A model car that pupils pin together by hand needs a straight link with seven joint places in a row, 8 mm apart. Each place takes a friction pin from either face: shank 4.8 mm with friction ribs 4.94 mm across, a collar 5.9 mm across that reaches 0.8 mm past the joint plane, and a snap lip 5.6 mm across that lies 7.1 to 7.9 mm from that plane. Axles 4.7 mm across must also turn freely there. Neighbours lie against both faces, with joint planes 8 mm apart, and alongside at 8 mm between centre lines. Its hardest duty in the car is as a diagonal brace, with up to 13 N along its length, and each pin goes in and out at about 25 N. Use is indoors; 550,000 are needed a year.

The link has to stack at 8 mm in two directions and be cheap to repeat, so it is injection moulded in ABS, which is stiff and holds its size.

It is 7.8 mm thick and 7.4 mm wide, which leaves 0.2 mm between stacked links and 0.6 mm between neighbours side by side. The 4.9 mm holes clear a pin's shank by 0.1 mm but squeeze its ribs by up to 0.04 mm, so that it sits without play; an axle has 0.2 mm of play. A counterbore 6.1 mm wide and 0.8 mm deep at each face takes the collar on one side and lets the lip spring out on the other.

A solid bar would sink between the holes. Pockets 2.8 mm deep from both faces leave a 2.2 mm web and walls of about 1.1 mm, which thin to 0.5 mm toward the pockets and 0.6 mm toward the outside over the 0.8 mm depth of the counterbores. Across a hole some 17 mm² remain, so 13 N makes less than 1 MPa. The outer walls and holes have 0.6 degrees of draft and the pockets 1 degree, and the mould parts at the middle plane.

The model, in FreeCAD:

```python
"""Beam 7. The first hole is at the origin and the row runs along +x; z = 0 is the middle plane, and the joint planes lie at z = -4 and z = 4."""

import math
import FreeCAD as App
import Part
from FreeCAD import Vector

PITCH = 8.0
BEAM_W, BEAM_T = 7.4, 7.8  # across the holes, and along them
HOLE_D, CBORE_D, CBORE_H = 4.9, 6.1, 0.8
POCKET_W, POCKET_H, POCKET_RING_D, POCKET_DRAFT = 5.2, 2.8, 7.1, 1  # core-outs between the holes
DRAFT = 0.6  # degrees, on the kit's upright walls
SLOPE = math.tan(math.radians(DRAFT))


def turned(*points):
    """A solid of revolution about z, from its half section (r, z)."""
    corners = [Vector(r, 0, z) for r, z in points]
    section = Part.Face(Part.makePolygon(corners + corners[:1]))
    return section.revolve(Vector(0, 0, 0), Vector(0, 0, 1), 360)


def pin_hole():
    """The kit's pin hole along z, with a counterbore at each face."""
    floor, face = BEAM_T / 2 - CBORE_H, PITCH / 2
    half = [(HOLE_D / 2 + floor * SLOPE, floor), (CBORE_D / 2, floor), (CBORE_D / 2 + (face - floor) * SLOPE, face), (0, face)]
    return turned(*[(r, -z) for r, z in half[::-1]], (HOLE_D / 2, 0), *half)


def slot(length, r, z):
    """Outline of the beam at height z, with round ends of radius r."""
    a, b = Vector(0, -r, z), Vector(length, -r, z)
    c, d = Vector(length, r, z), Vector(0, r, z)
    return Part.Wire([
        Part.LineSegment(a, b).toShape(),
        Part.Arc(b, Vector(length + r, 0, z), c).toShape(),
        Part.LineSegment(c, d).toShape(),
        Part.Arc(d, Vector(-r, 0, z), a).toShape(),
    ])


def pocket_outline(inset, z):
    """Outline of the first pocket at height z, between the rings around two holes."""
    r, y = POCKET_RING_D / 2 + inset, POCKET_W / 2 - inset
    x = math.sqrt(r**2 - y**2)
    a, b = Vector(x, -y, z), Vector(PITCH - x, -y, z)
    c, d = Vector(PITCH - x, y, z), Vector(x, y, z)
    return Part.Wire([
        Part.LineSegment(a, b).toShape(),
        Part.Arc(b, Vector(PITCH - r, 0, z), c).toShape(),
        Part.LineSegment(c, d).toShape(),
        Part.Arc(d, Vector(r, 0, z), a).toShape(),
    ])


def beam(holes):
    """A straight perforated beam, with holes along z."""
    length, top = (holes - 1) * PITCH, BEAM_T / 2
    r_top = BEAM_W / 2 - top * SLOPE
    body = Part.makeLoft([slot(length, r_top, -top), slot(length, BEAM_W / 2, 0), slot(length, r_top, top)], True, True)

    inset = POCKET_H * math.tan(math.radians(POCKET_DRAFT))
    pocket = Part.makeLoft([pocket_outline(inset, top - POCKET_H), pocket_outline(0, top)], True, True)
    pockets = [pocket, pocket.mirror(Vector(0, 0, 0), Vector(0, 0, 1))]

    hole = pin_hole()
    cuts = [p.translated(Vector(PITCH * k, 0, 0)) for k in range(holes - 1) for p in pockets]
    cuts += [hole.translated(Vector(PITCH * k, 0, 0)) for k in range(holes)]
    return body.cut(cuts)


holes = 7

result = beam(holes)
Part.show(result)
```
